- Brings the gas connection of a sealed switch out of its cast epoxy housing, and carries the fill valve with the pressure gauge on it.
- Datum: the housing's front face. The resin there is 29 mm thick, and ends 14.9 mm from the connection's axis on one side.
- Behind, a 6 mm duct meets the connection 25 mm deep.
- In front, a 4 mm steel plate lies on the face, with a 20 mm hole round the axis. The connection must touch this plate, to earth the gauge.
- The valve has a G1/4 male thread, 12 mm long, whose shoulder stands 43 mm in front of the face. It seals with its thread's end on a copper ring, 9.3 x 5.4 x 3.2 mm. Its shoulder must stay 1.5 mm clear.
- Gas at 0.4 bar, held for life. The valve is tightened with a spanner.
- 1,800 a year.

The joint to the resin has to stay tight for life, so I cast the insert into the housing. Brass turns and threads cleanly, and one bar gives the whole piece.

The cast-in body is 22 mm across and 25 long. That is 2 mm more than the plate's hole, so the plate bears on its shoulder and earths it, and 3.9 mm of resin remains on the thin side. A knurl takes the spanner's torque. A groove, 4 wide and 1.5 deep, stops the body from pulling out, and the resin shrinks tight on its flanks.

The 18 mm stem is 41.5 long, which puts its end 1.5 mm behind the valve's shoulder. The socket's flat floor lies 13.7 mm deep: 10.5 for the thread that enters and 3.2 for the ring. All the tightening force therefore goes into the copper. A 6 mm bore runs on to the duct.

CAD program (FreeCAD, mm):

```python
"""Gas insert. Its stem carries the fill valve. The steel plate on the housing's face bears on its shoulder, at z = 0, which earths the gauge; z points into the housing."""

import FreeCAD as App
import Part
from FreeCAD import Vector

G_QUARTER = 13.16  # ISO 228 G1/4
PITCH = {G_QUARTER: 1.337}
GAUGE_OUT = 68.5
DUCT_D = 6
INSERT_L, GAS_INSERT_D = 25, 22
KEY_W, KEY_DEEP = 4, 1.5  # grooves in what is cast in: the resin keys into them, and shrinks gas-tight on their flanks
INSERT_KEYS = (15,)
G_LENGTH = 12
GAUGE_SEAL = (9.3, 5.4, 3.2)
G_STAND = 1.5
STEM_D = 18
VALVE_L = 24
G_SOCKET = (G_LENGTH - G_STAND + 1, G_LENGTH - G_STAND + GAUGE_SEAL[2])  # the socket's thread and floor
VALVE_OUT = GAUGE_OUT - G_STAND - VALVE_L
STEM_L = VALVE_OUT - G_STAND


def cylinder(d, z):
    """A round piece about z, between two levels."""
    return Part.makeCylinder(d / 2, z[1] - z[0], Vector(0, 0, z[0]))


def core_of(d):
    return round(d - PITCH[d] + 0.01, 1)


def blind_thread(d, z, thread, drilled):
    """From the face at z."""
    return [cylinder(d, (z, z + thread)), cylinder(core_of(d), (z, z + drilled))]


def stepped(start, *steps):
    """A turned piece from z = start; each step is a diameter and the z at which it ends."""
    pieces, z = [], start
    for d, end in steps:
        pieces.append(cylinder(d, (z, end)))
        z = end
    return pieces[0].multiFuse(pieces[1:]).removeSplitter()


def keyed(d, z, keys):
    """The outside of a round piece that is cast in; it is knurled between its grooves."""
    steps = []
    for key in keys:
        steps += [(d, key), (d - 2 * KEY_DEEP, key + KEY_W)]
    return stepped(z[0], *steps, (d, z[1]))


body = keyed(GAS_INSERT_D, (0, INSERT_L), INSERT_KEYS)
body = body.fuse(cylinder(STEM_D, (-STEM_L, 0))).removeSplitter()
body = body.cut(cylinder(DUCT_D, (-STEM_L, INSERT_L)))
for tool in blind_thread(G_QUARTER, -STEM_L, *G_SOCKET):
    body = body.cut(tool)

result = body.removeSplitter()
Part.show(result)
```
